Body of a prosthetic wrist's drive cartridge, 50 a year. Depths run back from the wrist's end face; x points from the axis to the motor.

- Sleeve around it: 41.5 mm bore, 51 deep, with a 42.5 mm mouth 9 deep. Two M3 countersunk screws come through it from −x at depths 19.5 and 41.5; their cones reach inside its bore.
- Bearings: two, 20 x 32 x 7, at depths 8.5 to 15.5 and 23.5 to 30.5, the rear one fitted from behind.
- A rotating cup starts at depth 6.5.
- On the shaft: a 30 mm disc to depth 34.4 and a 17.5 mm gear to 45. A 9.5 mm pinion turns at x 12.5.
- A bearing plate, 33 mm round with a 12 mm ear at x 12.5, seats at depth 36.1.
- Motor plate at depth 51: 32.96 mm pilot, three M2 screws on radius 18.5 at 60°, 180° and 300° from x.

Loads: 900 N forward, 3 N m.

Nearly everything here is round and on one axis, so the housing is turned from 6061-T6. The pinion's pocket and the screw holes are milled, and it is anodised with the seats masked.

The outside is 41.44 mm, a sliding fit in the sleeve. A 42.3 mm collar at the front lands on the sleeve's shoulder and sets the depth.

Both bearing seats are 31.98 mm, a light press. Between them stands a rib with a 29 mm bore, 8 mm wide, which takes the 900 N from the rear bearing. Behind that bearing the bore is 0.2 mm larger, so it slides freely until the last 7.5 mm.

The gear room is 33 mm, with a 12 mm pocket beside it for the pinion. The wall is 4.2 mm round the gear room and 2.2 mm at the pocket. The M2 holes sit near the middle of the thicker part, with 1 mm of metal inside them and 1.2 mm outside. They are 6.5 mm deep, so the one in line with the rear M3 thread stops 1.5 mm short of it.

The model, in CadQuery:

```python
"""Rotator housing."""

import math
import cadquery as cq

RING_LENGTH = 51
RING_BORE = 41.5
RING_MOUTH = 42.5
RING_MOUTH_DEPTH = 9
HOUSING_FACE = -7.5
HOUSING_PLAY = 0.06
HOUSING_SCREWS = (-19.5, -41.5)
BEARING, BEARING_Z, BEARING_SHOULDER = (20, 32, 7), (-15.5, -30.5), 29  # 6804
GEAR_ROOM, GEAR_ROOM_FROM, PINION_ROOM = 33, -36.1, 12
MODULE = 0.5
SHAFT_TEETH = 33
PINION_TEETH = 17
ROTATOR_CENTRES = MODULE * (SHAFT_TEETH + PINION_TEETH) / 2
PLATE_SCREW_R = 18.5
PLATE_SCREW_DEPTH = 6.5
PRESS = 0.02


def turned(profile):
    """A solid of revolution about Z through (radius, z)."""
    return cq.Workplane("XZ").polyline(profile).close().revolve(360, (0, 0, 0), (0, 1, 0))


def broken(profile):
    """A profile of (radius, z) or (radius, z, chamfer), with its chamfers worked in."""
    out = []
    for k, (r, z, *size) in enumerate(profile):
        if not size:
            out.append((r, z))
            continue
        for other in (profile[k - 1], profile[(k + 1) % len(profile)]):
            far = math.hypot(other[0] - r, other[1] - z)
            out.append((r + (other[0] - r) * size[0] / far, z + (other[1] - z) * size[0] / far))
    return out


HOUSING_R, FLANGE_R, SEAT_R = (RING_BORE - HOUSING_PLAY) / 2, RING_MOUTH / 2 - 0.1, (BEARING[1] - PRESS) / 2
SEAT_LEAD_IN = [(SEAT_R + 0.1, GEAR_ROOM_FROM), (SEAT_R + 0.1, BEARING_Z[1] - 1), (SEAT_R, BEARING_Z[1] - 0.5)]
HOUSING_PROFILE = broken([(FLANGE_R, HOUSING_FACE), (FLANGE_R, -RING_MOUTH_DEPTH), (HOUSING_R, -RING_MOUTH_DEPTH), (HOUSING_R, -RING_LENGTH, 0.5), (GEAR_ROOM / 2, -RING_LENGTH, 0.3),
                          (GEAR_ROOM / 2, GEAR_ROOM_FROM), *SEAT_LEAD_IN, (SEAT_R, BEARING_Z[1] + BEARING[2]), (BEARING_SHOULDER / 2, BEARING_Z[1] + BEARING[2]),
                          (BEARING_SHOULDER / 2, BEARING_Z[0]), (SEAT_R, BEARING_Z[0]), (SEAT_R, HOUSING_FACE, 0.5)])
HOUSING_SINK = 4.2


def on_belly_side(radius):
    """Where the rotator's screws meet a round of this radius; x runs along Z, z points outward."""
    return cq.Workplane(cq.Plane(origin=(-radius, 0, 0), xDir=(0, 0, 1), normal=(-1, 0, 0)))


housing = (
    turned(HOUSING_PROFILE)
    .copyWorkplane(cq.Workplane("XY", origin=(ROTATOR_CENTRES, 0, GEAR_ROOM_FROM)))
    .circle(PINION_ROOM / 2)
    .cutBlind(-RING_LENGTH)
    .copyWorkplane(cq.Workplane("XY", origin=(0, 0, -RING_LENGTH)))
    .polarArray(PLATE_SCREW_R, 60, 360, 3)
    .circle(2 / 2)
    .cutBlind(PLATE_SCREW_DEPTH)  # M2
    .copyWorkplane(on_belly_side(HOUSING_R))
    .pushPoints([(z, 0) for z in HOUSING_SCREWS])
    .cskHole(3, HOUSING_SINK, 90, depth=8)  # M3
)

result = housing
```
